A pump motor hangs inside a sealed plastic box, and its 8 mm shaft drives an impeller in the water above. We need the part that holds the motor to the box's cover, seals the shaft and the cover, and carries 13 W of motor heat out to the water. Heights count up from the motor's face. The motor is 52 mm across, with an 18 mm spigot 4 mm high and four M4 threads on a 40 mm circle. The cover has four screw bosses ending at 3.5 mm, at 23.5 and 22 mm from the axis. A collar of 31.2 mm bore spans 8 to 13 mm, then a 28.4 mm hole runs to the top at 16 mm. The impeller starts at 47 mm. The shaft turns at up to 2,800 rpm under 3 m of salt or chlorinated water. 20,000 a year.

Heat rules out plastic, so the part is die-cast aluminium: a 3.5 mm plate with a neck that rises through the cover to 28 mm and stands 12 mm in the water. The neck's wall is 3 mm at the seals and thicker below. Over the 12.5 mm from plate to water, 13 W costs about 5 K.

The neck holds two 8 x 22 x 7 lip seals, one behind the other, so that the first can wear before the box floods. Seals at this speed need a true shaft. Their seat, the motor's 18.06 mm pilot bore and the neck are therefore turned in one set-up after casting.

Below the cover the neck steps out and leaves a space 1.6 mm wide for a 28 x 2 O-ring, which is squeezed by 20 per cent. The screw holes are cast with draft.

Epoxy paint protects the metal from salt; the bores are masked and stay bare, which is its weak spot.

The model, in build123d:

```python
"""Pump plate. It holds the pump motor's spigot and both seals in one bore, and its neck carries the motor's heat out through the cover into the pump's intake.
As turned, or as cast with so much stock. Here z counts up from the floor under the robot, so the motor's face lies at z = 147."""

import math
from build123d import *

DRAFT = 1
BOX_TOP = 160
SEAL_W = 7
SEAT_D = 22
SEAT_BORE = SEAT_D - 0.04
PUMP_FACE = 147
PUMP_SPIGOT = 18
PUMP_PCD = 40
PUMP_PLATE = 58
PLATE_T = 3.5
PILOT_BORE = PUMP_SPIGOT + 0.06
PILOT_TOP = PUMP_FACE + 5
SEAT_LEAD_IN = 0.6
NECK_D = 28
NECK_STEP = BOX_TOP - 2.7
NECK_TOP = 175
COLLAR_BORE = 31.2
PUMP_SEAT = NECK_TOP - 2 * SEAL_W
PUMP_PLATE_SCREWS = [(x, y) for x in (-23.5, 23.5) for y in (-22, 22)]
CUT = Mode.SUBTRACT


def tan(degrees):
    return math.tan(math.radians(degrees))


def cone(d, z0, z1, draft=DRAFT):
    """A round boss or hole along z: d across at z0, narrowing by the draft toward z1."""
    base = Plane((0, 0, z0), z_dir=(0, 0, z1 - z0))
    if not draft:
        return Solid.make_cylinder(d / 2, abs(z1 - z0), base)
    return Solid.make_cone(d / 2, d / 2 - abs(z1 - z0) * tan(draft), abs(z1 - z0), base)


def block(x0, x1, y0, y1, z0, z1, draft=0, r=0):
    """A pad, rib or pocket with corners r: these sizes at z0, narrowing by the draft toward z1."""
    with BuildPart() as pad:
        for z, less in ((z0, 0), (z1, abs(z1 - z0) * tan(draft))):
            with BuildSketch(Plane.XY.offset(z)), Locations(((x0 + x1) / 2, (y0 + y1) / 2)):
                size = abs(x1 - x0) - 2 * less, abs(y1 - y0) - 2 * less
                RectangleRounded(*size, r - less) if r else Rectangle(*size)
        loft(ruled=True)
    return pad.part.solid()


def turned(corners):
    """A (radius, z) section turned about z."""
    return Solid.revolve(Face(Wire.make_polygon([(r, 0, z) for r, z in corners])), 360, Axis.Z)


stock = 0

top, end, slope = PUMP_FACE + PLATE_T, NECK_TOP, tan(2.5)
neck, seat, pilot_r, relief = NECK_D / 2 + stock, SEAT_BORE / 2 - stock, PILOT_BORE / 2 - stock, PILOT_BORE / 2 + 0.5
if stock:
    outside = [(neck + (end - NECK_STEP) * slope / 2, NECK_STEP), (neck, end)]
    bores = [(pilot_r - 0.2, PUMP_FACE + 1.3), (pilot_r, PILOT_TOP), (relief, PILOT_TOP), (relief + 0.4, PUMP_SEAT + stock), (seat - (end - PUMP_SEAT) * slope, PUMP_SEAT + stock), (seat, end)]
else:
    outside = [(neck, NECK_STEP), (neck, end - 2 * SEAT_LEAD_IN), (neck - SEAT_LEAD_IN, end)]
    bores = [(pilot_r, PUMP_FACE + 0.7), (pilot_r, PILOT_TOP), (relief, PILOT_TOP), (relief + 0.4, PUMP_SEAT), (seat, PUMP_SEAT), (seat, end - SEAT_LEAD_IN), (seat + SEAT_LEAD_IN / 2, end)]
with BuildPart() as plate:
    add(block(-PUMP_PLATE / 2, PUMP_PLATE / 2, 1.5 - PUMP_PLATE / 2, PUMP_PLATE / 2 - 1.5, PUMP_FACE, top, 2, 4))
    add(cone(COLLAR_BORE - 0.2, top, NECK_STEP, 1.5))
    fillet(plate.edges().filter_by(GeomType.CIRCLE).filter_by(lambda e: e.radius > neck).sort_by(Axis.Z)[0], 0.5)
    add(turned([(0, NECK_STEP), *outside, (0, end)]))
    add(turned([(0, PUMP_FACE), (PILOT_BORE / 2 + 0.7, PUMP_FACE), *bores, (0, end)]), mode=CUT)
    with PolarLocations(PUMP_PCD / 2, 4):
        add(cone(4.8, top, PUMP_FACE, 3), mode=CUT)
    with Locations(*PUMP_PLATE_SCREWS):
        add(cone(4.4, top, PUMP_FACE, 3), mode=CUT)

result = plate.part
```
